Visitors see this part first from the side: the outer skin of a reception robot's fixed right arm, which hangs from the shoulder and reaches forward so that the hand lies beside the touchscreen.

Work from the shoulder's axis and a flat plane 188.5 mm from the robot's middle. A flat cover closes the arm on that plane and follows whatever outline you draw. Its four screws arrive through tubes that end at (forward, down, outward) 0, 62, 47; 38, 146, 37; 105, 187, 24; and 175, 195, 11 mm. Stay within 300 mm of the robot's middle.

A dark decorative strip, 10 mm wide and 1.4 mm thick with round ends, is bonded flush into the upper arm. Its end centres lie 19 mm forward and 12 down, and 31 forward and 110 down; a 2 mm pin stands on its back at the lower end. Guests lean on the arm and may pull the hand with 100 N. The arm should match the white body; 500 a year.

A hollow, domed skin open on one flat side suits a two-part mould, so the arm is moulded in ABS and painted. Along the arm the side walls lean at least 1.5 degrees to release. Each tip ends in a small flat, 7.8 mm high at the shoulder and 2.1 at the hand. On upright sections these flats would stand square to the cover and drag in the mould. The sections therefore tilt inward toward both tips, until the flats lean 1.5 degrees too, inside and out, which moves the top of the larger flat by 0.2 mm.

The upper arm runs down, bends forward through 84 degrees on a 130 mm radius and tapers toward the hand: 104 mm wide and 64 deep at the shoulder, 58 and 17 at the hand. The depth of 64 mm puts the outside 252.5 mm from the robot's middle.

The wall is 3 mm. The strip's recess takes 1.6 mm of it, so that the bonded strip lies 0.1 mm below the surface, and leaves 1.4. It is 0.2 mm wider than the strip all round. A 5 mm hole at its lower end lets the strip's pin stand free, so the strip beds down flat.

Four 8.5 mm bosses grow from the skin to the ends of the cover's tubes. They are cored, so that none is solid, but the ring left at each root is still 2.9 mm thick, where a 3 mm wall hides about 1.8. On a full wall the four roots could sink and show through the paint. So a groove 1 mm deep and 2 wide runs round each boss in the inside of the wall, and the boss's core goes 1 mm into the wall: the thickest spot falls from 3.7 mm to 3.1, about the wall's own.

The model, in CadQuery:

```python
"""Right arm shell.

Drawn as the left arm's, from the shoulder's axis on the flat plane: x to the rear, y up, z outward. The last line mirrors it, after which x points forward.
"""

import math
import cadquery as cq

wall = 3
draft = 1
bond = 0.1
inlay_t = 1.5
inlay_gate_port = 5
large_boss = 8.5
large_pilot = 3.3
groove_d, groove_depth = 12.8, 1  # in the wall, round the root of each boss
upper_arm, arm_lean, elbow_r, elbow_angle = 62, 1, 130, 84
arm_rows = [(0, 52, 64), (50, 50, 64), (110, 46, 60), (170, 43, 52), (230, 41, 42), (300, 34, 29), (367, 29, 17)]  # length along the arm, half width, thickness
shoulder_dome, hand_dome, arm_n = 52, 28, 2.5
strip_ends, strip_w = ((-19, -12), (-31, -110)), 10
arm_bosses = [(0, -62, 47), (-38, -146, 37), (-105, -187, 24), (-175, -195, 11)]


def tan(degrees):
    return math.tan(math.radians(degrees))


def taper(place, d, depth):
    """A drafted pin that widens along z: taken from a shell's room it leaves a boss."""
    return cq.Solid.makeCone(d / 2, d / 2 + depth * tan(draft), depth, cq.Vector(*place))


def pilot_to_wall(place, d, room):
    """A cored hole for a tapping screw, with half a degree of draft, right to the far side of the room, so that no boss is left solid."""
    x, y, z = place
    axis = cq.Edge.makeLine(cq.Vector(x, y, z), cq.Vector(x, y, 100))
    depth = max(v.Z for v in axis.intersect(room.val()).Vertices()) - z
    return cq.Solid.makeCone(d / 2 + 0.05, d / 2 + 0.05 - depth * tan(0.55), depth, cq.Vector(x, y, z))


def oval(half_x, half_y, n, angle):
    c, s = math.cos(math.radians(angle)), math.sin(math.radians(angle))
    size = (abs(c) ** n + abs(s) ** n) ** (-1 / n)
    return half_x * c * size, half_y * s * size


def even(rows, count):
    """Rows at even steps, on curves that pass through the given ones and never overshoot them."""
    steps = [math.hypot(b[0] - a[0], max(abs(b[1] - a[1]), abs(b[2] - a[2]))) for a, b in zip(rows, rows[1:])]
    rates = [[(v - u) / h for u, v in zip(a, b)] for a, b, h in zip(rows, rows[1:], steps)]
    slopes = [rates[0], *([2 * p * q / (p + q) if p * q > 0 else 0 for p, q in zip(a, b)] for a, b in zip(rates, rates[1:])), rates[-1]]
    out = []
    for i in range(count):
        s, k = i * sum(steps) / (count - 1), 0
        while k < len(steps) - 1 and s > steps[k]:
            s, k = s - steps[k], k + 1
        t, h = s / steps[k], steps[k]
        out.append([(1 + 2 * t) * (1 - t) ** 2 * a + t * (1 - t) ** 2 * h * p + t * t * (3 - 2 * t) * b + t * t * (t - 1) * h * q
                    for a, b, p, q in zip(rows[k], rows[k + 1], slopes[k], slopes[k + 1])])
    return out


def arm_body(inset):
    """The arm's skin, from the shoulder round the elbow to the hand; all but the outside reach behind its flat."""
    elbow = math.radians(elbow_angle) * elbow_r

    def station(s):
        bend = math.degrees(min(max(s - upper_arm, 0), elbow) / elbow_r)
        return (
            cq.Location((0, 0, 0), (0, 0, 1), -arm_lean)
            * cq.Location((-elbow_r, -min(s, upper_arm), 0), (0, 0, 1), -bend)
            * cq.Location((elbow_r, -max(s - upper_arm - elbow, 0), 0), (1, 0, 0), 90 + tilt(s))
        )

    def tilt(s):
        """Leans the sections inward toward both tips, so that the flats there release from the mould."""
        shoulder, hand = -s / (0.7 * shoulder_dome), (s - arm_rows[-1][0]) / (0.7 * hand_dome)
        return 1.5 * (min(max(shoulder, 0), 1) - min(max(hand, 0), 1))

    def dome(row, length, way):
        return [(row[0] + way * (length - inset) * math.sin(a), (row[1] - inset) * math.cos(a), (row[2] - inset) * math.cos(a))
                for a in map(math.radians, (15, 30, 45, 60, 72, 83))]

    rows = dome(arm_rows[0], shoulder_dome, -1)[::-1] + [(s, half - inset, high - inset) for s, half, high in arm_rows] + dome(arm_rows[-1], hand_dome, 1)
    sections, behind = [], 1 if inset else 0
    for s, half, high in even(rows, 42):
        crown = [cq.Vector(x * (1 - tan(1.5) * y / half), y - behind, 0)
                 for x, y in (oval(half, high + behind, arm_n, a) for a in range(0, 181, 15))]
        section = cq.Wire.assembleEdges([
            cq.Edge.makeSpline(crown, parameters=list(range(13))),
            cq.Edge.makeLine(crown[-1], crown[0]),
        ])
        sections.append(section.moved(station(s)))
    return cq.Workplane(obj=cq.Solid.makeLoft(sections))


def strip_prism(grow):
    (x0, y0), (x1, y1) = strip_ends
    width = strip_w + 2 * grow
    return (
        cq.Workplane("XY", origin=((x0 + x1) / 2, (y0 + y1) / 2, 30))
        .slot2D(math.hypot(x1 - x0, y1 - y0) + width, width, math.degrees(math.atan2(y1 - y0, x1 - x0)))
        .extrude(50)
    )


def groove_plug(place, body):
    """Added to the shell's room before the boss is taken from it, this leaves a groove in the wall round the boss."""
    cone = cq.Solid.makeCone(groove_d / 2 + 20 * tan(draft), groove_d / 2, 20, cq.Vector(*place))
    return cq.Workplane(obj=cone).intersect(body)


def make_left_arm_shell():
    groove_body = arm_body(wall - groove_depth)

    room = arm_body(wall)
    for place in arm_bosses:
        room = room.union(groove_plug(place, groove_body))
    for place in arm_bosses:
        room = room.cut(taper(place, large_boss, 20))

    gate_port = cq.Workplane("XY").center(*strip_ends[1]).circle(inlay_gate_port / 2).extrude(80)
    shell = (
        arm_body(0)
        .cut(room)
        .cut(strip_prism(0.2).cut(arm_body(inlay_t + bond)))
        .cut(gate_port)
    )
    for place in arm_bosses:
        shell = shell.cut(pilot_to_wall(place, large_pilot, groove_body))  # as deep as the grooves
    return shell


result = make_left_arm_shell().mirror("YZ")
```
